One shaft drives two chains that draw plastic sheet across a pallet, and both must move together. From the middle of the machine, it runs in 20 mm bore bearings fixed to the inner faces of plates at ±970 mm. Two 15-tooth sprockets, pitch radius 30.5 mm, have their teeth at ±872 mm and 28 mm hubs reaching inward. A gearmotor with a 20 mm hollow output is centred at +1,062 mm. The shaft has to go in from that side after bearings and sprockets are in place. It turns at 68 rpm; at stall it carries 52 N·m and each chain pulls 850 N. Volume is 60 a year.

Since it is pushed in through everything that it carries, the shaft keeps one diameter over its whole length. It is bright C45 bar, 20 mm, sawn to 2,048 mm and oiled. Only three keyways are milled, each 20 mm long, 6 mm wide and 3.5 mm deep: at ±861.6 mm under the sprocket hubs and at 1,062 mm in the gearmotor. The keys go in once the shaft has passed. A square sawn edge would catch in the 20 mm bores and score them, so each end has a 1 mm chamfer at 45°: the left one leads through the bearings and sprockets, and the right one into the gearmotor.

The worst place is the keyway under the sprocket nearest the motor, with a sound core of 16.5 mm. A chain 83 mm from the middle of its bearing bends it by 71 N·m, or 160 MPa; torque adds 59 MPa of shear. Together that is about 190 MPa, at stall only, against a yield of some 340.

The far sprocket takes half the torque. In normal running, at 13.5 N·m, the shaft twists 1.1° between sprockets, so that side lags by 0.6 mm, which a sheet does not notice.

CAD program (CadQuery, mm):

```python
"""Pull shaft."""

import cadquery as cq

KEY = {15: (5, 5, 3), 20: (6, 6, 3.5), 25: (8, 7, 4), 28: (8, 7, 4)}  # DIN 6885 by shaft: width, height, depth in the shaft
KEY_LONG = 20
LEAD_IN = 1
CHAIN_08B = {"tooth": 7.2, "hub_long": 28}  # ISO 606
WORM_40 = {"reach": 80}
UCFL204 = {"bore": 20}  # oval flanged bearing units
SIDE_X = 970
SIDE_THICK = 12
PULL_X = 872
PULL_WORM_X = SIDE_X + SIDE_THICK + WORM_40["reach"]


def key_shape(shaft, z, long=KEY_LONG):
    """A DIN 6885 A key where it lies in a shaft along z, on the +x side."""
    wide, height, deep = KEY[shaft]
    return (
        cq.Workplane("YZ", origin=(shaft / 2 - deep, 0, z))
        .slot2D(long, wide, 90)
        .extrude(height)
    )


def keyed_shaft(d, start, end, keys, lead):
    """lead: the chamfer on its ends."""
    shaft = (
        cq.Workplane("XY", origin=(0, 0, start))
        .circle(d / 2)
        .extrude(end - start)
        .edges("%CIRCLE")
        .chamfer(lead)
    )
    for z, long in keys:
        shaft = shaft.cut(key_shape(d, z, long))
    return shaft


def hub_middle(x):
    return x - (CHAIN_08B["hub_long"] - CHAIN_08B["tooth"]) / 2


def pull_keys():
    return [(x, KEY_LONG) for x in (-hub_middle(PULL_X), hub_middle(PULL_X), PULL_WORM_X)]


def make_pull_shaft():
    return keyed_shaft(UCFL204["bore"], 2 - SIDE_X, PULL_WORM_X + 18, pull_keys(), LEAD_IN)


result = make_pull_shaft()
```
